A crossed roller bearing is filled through a radial hole in its inner ring. Design the piece that closes this hole and completes the raceway.

The hole is 6.6 mm across, centred on the roller plane. The ring is 59 mm outside and 45.5 mm in its bore. Its raceway is a 90 degree V for 4.5 mm rollers on a 59.6 mm circle. A 2 mm spring pin, parallel to the bearing's axis and 24.7 mm from it, passes through the plug and sits in a blind hole of the ring, 11 mm deep from its rear face. The pin is 10 mm long. A gear with a tip radius of 21.79 mm slides through the bore at assembly.

Each passing roller presses with up to 475 N across its flank, of which 336 N pushes the plug inward. The rollers must not feel a step. We need 4,000 a year. After the furnace we can only grind.

Rollers cross this piece like any other stretch of raceway, so it is hardened 100Cr6. It is turned 0.1 mm oversize, its V is milled on the raceway's arc, and it is cross-drilled before hardening. The furnace can add as much to its diameter as the 0.01 mm of play in the hole, so it is ground to 6.59 mm afterwards. The V is finally ground with the plug pinned in its own ring, which removes the step that separate tolerances would leave. A longer spring pin holds it for this and is pulled out again, since the rollers still have to go in; the plug then returns to the same ring, the same way up.

The plug is 6.9 mm long, from 22.45 to 29.35 mm off the bearing's axis. It stands up to 0.3 mm into the bore, and the passing gear still clears it by 0.66 mm.

The V ends in a round relief of R0.75, which gives the wheel room without a sharp notch. The pin's hole has 0.92 mm to this relief and 1.25 mm to the inner end. The pin is in double shear and yields a little under heavy load.

The model, in build123d:

```python
"""Loading plug. Closes the loading hole, flush with the raceway; the origin is the raceway's centre."""

from math import sqrt
from build123d import *

EDGE = 0.3  # chamfer of outside edges
INNER_RING_D = 59
OUTER_RING_BORE, INNER_RING_BORE = 60.2, 45.5
ROLLER_D = 4.5
RACE_R = (OUTER_RING_BORE + INNER_RING_D) / 4
RACE_V = ROLLER_D / sqrt(2)  # no play: the rollers' grade is picked for a light preload
PLUG_D, PLUG_PLAY, PLUG_L = 6.6, 0.01, 6.9
PLUG_RELIEF_R = 0.75  # round grinding relief at the root of the plug's V
PIN_D = 2
PIN_R = 24.7
PLUG_FROM = INNER_RING_BORE / 2 - EDGE

with BuildPart() as plug:
    with BuildSketch(Plane.YZ.offset(PLUG_FROM)):
        Circle((PLUG_D - PLUG_PLAY) / 2)
    extrude(amount=PLUG_L)
    chamfer(plug.edges().filter_by(GeomType.CIRCLE), EDGE)
    with BuildSketch(Plane.XZ):
        with Locations((RACE_R, 0)):
            RegularPolygon(RACE_V, 4)
        with Locations((RACE_R - RACE_V + PLUG_RELIEF_R, 0)):
            Circle(PLUG_RELIEF_R)
    revolve(axis=Axis.Z, mode=Mode.SUBTRACT)
    with Locations((PIN_R, 0, 0)):
        Hole(PIN_D / 2)

result = plug.part
```
